A patrol robot needs a painted front panel below its dark window, 200 times a year. Measure from the ground under the robot's centre, with y forward.

1. It continues the side panels, which end at y = 340. The body is 484 wide there at z = 210.
2. The window is bonded behind its upper edge and shows above this line: z = 238 out to x = ±148, 278 at ±190, 303 at ±222.
3. Two ultrasonic sensors with 19.8 mm bodies look out at x = ±154, z = 200, and a microphone listens on the centre line at z = 208.
4. The steel bumper's top is at z = 80. The bumper's rubber face is at y = 424, and the panel stays behind it.
5. It lives with sun, rain, road dirt and light knocks.

A large curved skin with no ribs, at 200 a year, is a job for thermoforming: one simple tool, 4 mm ABS sheet that thins to about 3 mm as it is drawn, then routing, drilling and paint.

The shape has to leave that tool forwards. At the seam the corner, of 75 mm radius, has already turned inward by 23 degrees or more, so the side returns have ample draft. The front bows across and is fullest near z = 210, where it reaches y = 400. Even its raised panel stays 22 mm behind the rubber's face.

The router cuts the upper edge along the window's line with 11 mm corners, and the lower edge at z = 82, just clear of the bumper. The sensors get 20 mm holes square to the surface, and the microphone a 5 mm one. That panel is low and shield-shaped, and stands 2 mm out between the sensors.

The part in build123d (millimetres):

```python
"""Nose."""

from functools import cache
from build123d import *

SKIN = 3
BOND = 0.2
HULL = [(70, 247, 382), (140, 262, 396), (210, 268, 400), (280, 262, 392), (350, 250, 375), (420, 238, 352), (490, 226, 326)]  # height, half width, front
SIDE_BOW = 2475
NOSE_BOW = 1100
TAIL_BOW = 1100
NOSE_CORNER = 75
SILL_Z = 82
NOSE_SEAM = 340
GRIN = [(148, 238), (190, 278), (222, 303), (260, 303)]
GRIN_CORNER = 11
NOSE_PANEL, NOSE_PANEL_H, NOSE_PANEL_CORNER, NOSE_PANEL_RAMP = [(92, 140), (66, 222)], 2, 12, [(378, 55), (403, -8)]
SONAR_X, SONAR_Z, SONAR_HOLE = 154, (200, 219), 20
MICROPHONE_Z = 208
BELOW = (Align.CENTER, Align.CENTER, Align.MAX)


def at(origin, way=(0, 0, 1), across=None):
    """A place whose Z points along way."""
    return Location(Plane(origin, x_dir=across or ((0, 1, 0) if abs(Vector(way).normalized().X) > 0.9 else (1, 0, 0)), z_dir=way))


def holes(places, d, depth, sink=0):
    """Holes that go down from each place; sink is the diameter of a 90 degree countersink."""
    with Locations(*places):
        Cylinder(d / 2, depth, align=BELOW, mode=Mode.SUBTRACT)
        if sink:
            Cone(d / 2, sink / 2, (sink - d) / 2, align=BELOW, mode=Mode.SUBTRACT)


def outline(points, radius=0, plane=Plane.XY):
    with BuildSketch(plane) as sketch:
        with BuildLine():
            Polyline(*points, close=True)
        make_face()
        if radius:
            fillet(sketch.vertices(), radius)
    return sketch.sketch


def both_ways(half):
    return [*half, *[(-x, z) for x, z in half[::-1]]]


def plan(z, half, front, back, corners, inset):
    """The body seen from above at one height: four bows with round corners, drawn in by inset."""
    with BuildSketch(Plane.XY.offset(z)) as sketch:
        Rectangle(1000, 1000)
        for angle, reach, bow in ((0, half, SIDE_BOW), (180, half, SIDE_BOW), (90, front, NOSE_BOW), (270, back, TAIL_BOW)):
            with PolarLocations(bow - reach, 1, angle + 180):
                Circle(bow - inset, mode=Mode.INTERSECT)
        for way, radius in zip((1, -1), corners):
            fillet([v for v in sketch.vertices() if v.Y * way > 0], radius - inset)
    return sketch.sketch


@cache
def hull(inset=0):
    with BuildPart() as part:
        loft([plan(*row, 460, (NOSE_CORNER, 40), inset) for row in HULL])
    return part.part


def nose(inset=0):
    """The hull, with the low raised panel between the sonars."""
    corners = lambda grow: both_ways([(x + grow, z + s * grow) for (x, z), s in zip(NOSE_PANEL, SIDES)])
    with BuildPart() as part:
        loft([outline(corners(grow), NOSE_PANEL_CORNER + grow, Plane.XZ.offset(inset - y)) for y, grow in NOSE_PANEL_RAMP], ruled=True)
        add(hull(inset - NOSE_PANEL_H), mode=Mode.INTERSECT)
        add(hull(inset))
    return part.part


def from_front(points, y0, y1, radius=0):
    """A prism along the robot, from an outline (x, z)."""
    with BuildPart() as part:
        extrude(outline(points, radius, Plane.XZ.offset(-y0)), y1 - y0, dir=(0, 1, 0))
    return part.part


def on_skin(body, start, way, gap=0):
    """Where a ray from outside meets a surface: Z is the normal there and X is level."""
    point, normal = min(body.find_intersection_points(Axis(start, way)), key=lambda hit: (hit[0] - Vector(start)).length)
    normal = normal * (-1 if normal.dot(Vector(way)) > 0 else 1)
    return at(point + normal * gap, normal, (Vector(0, 0, 1) if abs(normal.Z) < 0.7 else Vector(0, 1, 0)).cross(normal))


def on_end(body, end, x, z, gap=0):
    return on_skin(body, (x, end * 500, z), (0, -end, 0), gap)


def pierce(places, d):
    """Holes through a panel, square to its surface."""
    holes([place * Pos(Z=4) for place in places], d, 12)


SIDES = (-1, 1)
NOSE_SONARS = [on_end(hull(), 1, s * SONAR_X, SONAR_Z[0], BOND) for s in SIDES]
MICROPHONE_AT = on_end(hull(SKIN - NOSE_PANEL_H), 1, 0, MICROPHONE_Z, -BOND)

with BuildPart() as part:
    add(nose())
    add(nose(SKIN), mode=Mode.SUBTRACT)
    add(from_front(both_ways([(260, SILL_Z), *GRIN[::-1]]), NOSE_SEAM + 0.4, 420, GRIN_CORNER), mode=Mode.INTERSECT)
    pierce(NOSE_SONARS, SONAR_HOLE)
    pierce([MICROPHONE_AT * Pos(Z=SKIN)], 5)

result = part.part
```
